An M6 bolt joins two crossing chair legs and acts as their pivot. It passes through each leg at a slant, and needs a proper bearing there.

- The leg is an aluminium tube 20 mm thick along the bolt, with 1.5 mm walls. A 9 mm hole goes through both walls, 6 degrees off square to the tube.
- A spacer of 12 mm, a disc spring of 12.5 mm or the bolt's head bears on the part. It needs a face square to the bolt, 12.0 mm from the middle of the leg.
- One part enters from each side of the leg. Tightening the nut mustn't crush the tube.
- The bolt pushes sideways with up to 900 N, and the legs turn on it at every folding.
- It must stay in place while the chair is assembled.
- 48,000 a year.

Slanted bolt, thin walls, 48,000 pieces: I die-cast this in zinc, which gives the wedge, the bore and the shank at one shot.

The flange is 13 mm across. Its outer face is square to the bolt and its inner face slopes 6 degrees to lie on the tube, so it is about 2 mm thick at the middle. The shank is 9.1 mm for a light press in the 9 mm hole. It stops 0.1 mm short of the leg's middle, so two sleeves meet after closing a gap of 0.2 mm, and from then on the nut presses zinc on zinc instead of the walls.

The bore is 6.1 mm. Only the first 4 mm of bore and shank is straight; that part bears on the bolt and in the wall. The rest has 1 degree of draft to leave the die. Shared evenly by both walls, 900 N would give 900 / (2 x 9 x 1.5) = 33 MPa of bearing on the tube; the wall next to the other leg takes more, which a test must cover.

The part in CadQuery (millimetres):

```python
"""Pivot sleeve."""

from math import cos, radians, tan
import cadquery as cq

THIN = 20
INNER = 1
OUTER = -1
LEAN = 6
M6 = 6
LINK_T = 3
STAY_TILT = 4
KNEE_PLAY = 0.3
STAY_SEAT, SHIM_T = 11.3, 1  # the stays, folding links above the pivot, have their own bolts and sleeves: from the middle of a leg to the face of such a sleeve; the shim
STAY_PITCH = 2 * (STAY_SEAT + SHIM_T + LINK_T) + KNEE_PLAY  # from leg to leg along a stay's bolt; it sets how far apart the legs stand
LEG_X = {INNER: 164.5}
LEG_X[OUTER] = LEG_X[INNER] + STAY_PITCH * cos(radians(LEAN - STAY_TILT)) / cos(radians(LEAN))
SPACER_L = 7
PIVOT_SEAT = (LEG_X[OUTER] - LEG_X[INNER] - SPACER_L) / 2
PIVOT_SLEEVE = (M6, 9, 13, PIVOT_SEAT, 0)  # bolt, shank, flange, seat, the bolt's tilt
SLEEVE_PLAY, SLEEVE_GRIP, SLEEVE_GAP, SLEEVE_LAND = 0.1, 0.1, 0.2, 2  # a pair meets before the nut can crush the tube
DRAFT = 1


def make_sleeve(bolt, d, flange, seat, tilt):
    """Its square face lies at z = 0. A straight land bears in the wall and on the bolt; the rest has draft."""
    length, land = seat - SLEEVE_GAP / 2, seat - THIN / 2 + SLEEVE_LAND
    r, bore, draft = (d + SLEEVE_GRIP) / 2, (bolt + SLEEVE_PLAY) / 2, (length - land) * tan(radians(DRAFT))
    leg = (
        cq.Workplane("XY")
        .box(2 * flange, 2 * flange, THIN)
        .rotate((0, 0, 0), (0, 1, 0), tilt - LEAN)
        .translate((0, 0, -seat))
    )
    shank = (
        cq.Workplane("XZ")
        .polyline([(bore, 0), (bore, -land), (bore + draft, -length), (r - draft, -length), (r, -land), (r, 0)])
        .close()
        .revolve(360, (0, 0, 0), (0, 1, 0))
    )
    return cq.Workplane("XY").circle(flange / 2).circle(bore).extrude(-seat).cut(leg).union(shank)


pivot_sleeve = make_sleeve(*PIVOT_SLEEVE)

result = pivot_sleeve
```
